Two folding drone blades turn on posts that stand up from a rotor hub. The posts' free ends must be tied together, and the springs that brake the blades' folding need a lid. Datum: midway between the posts, at the part's underside.

1. Posts: 15.85 mm across, 90 mm apart, tapped M8. They end 2 mm above the underside.
2. Springs: one round each post, 31.5 mm outside, pressing up with 580 N.
3. Half of each blade's pull reaches this part: 3.3 kN outward at each post.
4. Bolts: M8 with 14 mm button heads, from above.
5. Spins at up to 2,600 rpm in rain, so keep it light and symmetrical.

Quantity: 1,200 a year.

It is a tension strap with two lids, milled from 7 mm 7075-T6. Round ends of 40 mm cover the springs; a strap 15 mm wide joins them with 16 mm blends.

Recesses 15.9 mm across and 2 mm deep fit over the posts, so the recess walls take the pull and the M8 bolts only clamp, through 9 mm holes. The recess floor sits hard on the post, which fixes the springs' height however tight the bolt is.

A shallow slot, 48 × 8 and 1.5 mm deep, runs along the top of the strap. With it the section is 93 mm²: 3.3 kN gives 35 MPa. The pull enters near the underside, about 2 mm off the section's middle, and adds some 70 MPa of bending. That is about a fifth of yield.

CAD program (build123d, mm):

```python
"""Blade bridge."""

from build123d import *

BLADE_PIVOT = 45
ROOT_R = 21
ROOT_BORE = 16
BRIDGE_T = 7
BRIDGE_SEAT = 2
POST_D = ROOT_BORE - 0.15
CLEAR = {3: 3.4, 4: 4.5, 5: 5.5, 6: 6.6, 8: 9}
DOWN = (Align.CENTER, Align.CENTER, Align.MAX)


def bore(places, d, depth):
    """Through or flat-bottomed holes, down the -z of each place."""
    with Locations(*places):
        Cylinder(d / 2, depth, align=DOWN, mode=Mode.SUBTRACT)


def on(points, z):
    return [Pos(x, y, z) for x, y in points]


def under(points, z):
    return [Pos(x, y, z) * Rot(180, 0, 0) for x, y in points]


POSTS, POST_SEAT = [(-BLADE_PIVOT, 0), (BLADE_PIVOT, 0)], POST_D + 0.05

with BuildPart() as bridge:
    with BuildSketch() as plan:
        Rectangle(2 * BLADE_PIVOT, 15)
        with Locations(*POSTS):
            Circle(ROOT_R - 1)
        fillet(plan.vertices().filter_by(lambda v: abs(v.X) < BLADE_PIVOT), 16)
    extrude(amount=BRIDGE_T)
    with BuildSketch(Plane.XY.offset(BRIDGE_T)):
        SlotOverall(48, 8)
    extrude(amount=-1.5, mode=Mode.SUBTRACT)
    bore(on(POSTS, BRIDGE_T), CLEAR[8], BRIDGE_T)
    bore(under(POSTS, 0), POST_SEAT, BRIDGE_SEAT)

result = bridge.part
```
